Three belts run beside a reducer and a motor. A cover draws off rearward for belt changes; this part closes the guard behind and under the pulleys and stays in place. 40 a year; warm, dry drive bay.

Datum: platen axis, x toward the belts, y rearward, z = 0 on the drive base.

- Reducer's neck ends at x = 226; pulleys start at x = 245. The larger is 205.5 across, with its axis at z = 115.
- A 50 mm reducer shaft passes at y = 175, z = 115.
- A 42 mm motor shaft passes at z = 179 and slides between y = 598 and 642. Its key starts at x = 225 and sweeps a radius of 24.7 mm.
- Inner faces of the cover and front sheet: y = 64 and 735, x = 334.1, z = 280.
- Base: M5 threads at (254, 310) and (254, 500). Its edge is at x = 265.
- Must not rub on cover, shafts or pulleys.

One L-shaped sheet closes both open sides, so a single bend does the work. It is 1.9 mm DC01, laser cut, folded and powder coated yellow.

The upright stands at x = 233, 7 mm clear of the reducer's neck and 10 mm behind the pulleys. The floor runs out under the pulleys, beyond the base's edge, with about 10 mm below the larger one. Every free edge stops 1 mm short of the cover and the front sheet, so the cover draws off without catching.

The reducer's shaft gets a 58 mm hole, 4 mm clear all round. The motor's shaft moves 44 mm, so its opening is a slot 100 mm long and 56 mm high, which leaves 7 mm to the shaft and 3.3 mm to its turning key at both ends of travel.

Two M5 screws through the floor hold the sheet to the base.

CAD program (CadQuery, mm):

```python
"""Belt guard back. Closes the guard behind and under the pulleys, and stays on when the guard is drawn out."""

import math
import cadquery as cq

SHEET = 1.9  # all cladding; the inner bend radius is one thickness
BASE_Z = 420
WORM_Y = 175
WORM_H = 115
BELT_CENTRES = 457.8
BELT_SLACK, BELT_TAKE_UP = 30, 14  # the motor slides forward to free the belt, and back to tension it
BELT_GUARD_X = (233, 336)
BELT_GUARD_Y = (64, 735)
BELT_GUARD_H = 280
GUARD_BACK_SCREWS = [(254, 310), (254, 500)]
MOTOR_PLATE_T = 19.05
CLEAR = {4: 4.5, 5: 5.5, 6: 6.6, 8: 9, 10: 11, 12: 13.5, 16: 17.5}
MOTOR_H = 160  # shaft height
WORM_Z = BASE_Z + WORM_H
MOTOR_AXIS_Z = BASE_Z + MOTOR_PLATE_T + MOTOR_H
BELT_SLOPE = math.asin((MOTOR_AXIS_Z - WORM_Z) / BELT_CENTRES)
MOTOR_Y = WORM_Y + BELT_CENTRES * math.cos(BELT_SLOPE)
MOTOR_TRAVEL, MOTOR_OFFSET = BELT_SLACK + BELT_TAKE_UP, (BELT_SLACK - BELT_TAKE_UP) / 2

front, rear = BELT_GUARD_Y
left, right = BELT_GUARD_X[0], BELT_GUARD_X[1] - SHEET - 1
top = BELT_GUARD_H - 1
middle = (front + rear) / 2

# Bent sheet: an upright back and a floor
back = (
    cq.Workplane("XZ", origin=(0, front + 1, 0))
    .polyline([
        (left, top),
        (left, 0),
        (right, 0),
        (right, SHEET),
        (left + SHEET, SHEET),
        (left + SHEET, top),
    ])
    .close()
    .extrude(-(rear - front - 2))
)
back = back.edges(cq.selectors.NearestToPointSelector((left + SHEET, middle, SHEET))).fillet(SHEET)
back = back.edges(cq.selectors.NearestToPointSelector((left, middle, 0))).fillet(2 * SHEET)

# Worm shaft hole and motor shaft slot
upright = cq.Workplane("YZ", origin=(left, 0, 0))
worm_hole = upright.center(WORM_Y, WORM_H).circle(58 / 2).extrude(SHEET)
motor_slot = (
    cq.Workplane("YZ", origin=(left, 0, 0))
    .center(MOTOR_Y - MOTOR_OFFSET, MOTOR_AXIS_Z - BASE_Z)
    .slot2D(56 + MOTOR_TRAVEL, 56)
    .extrude(SHEET)
)

# Screw holes in the floor
screw_holes = cq.Workplane("XY").pushPoints(GUARD_BACK_SCREWS).circle(CLEAR[5] / 2).extrude(SHEET)

result = back.cut(worm_hole).cut(motor_slot).cut(screw_holes)
```
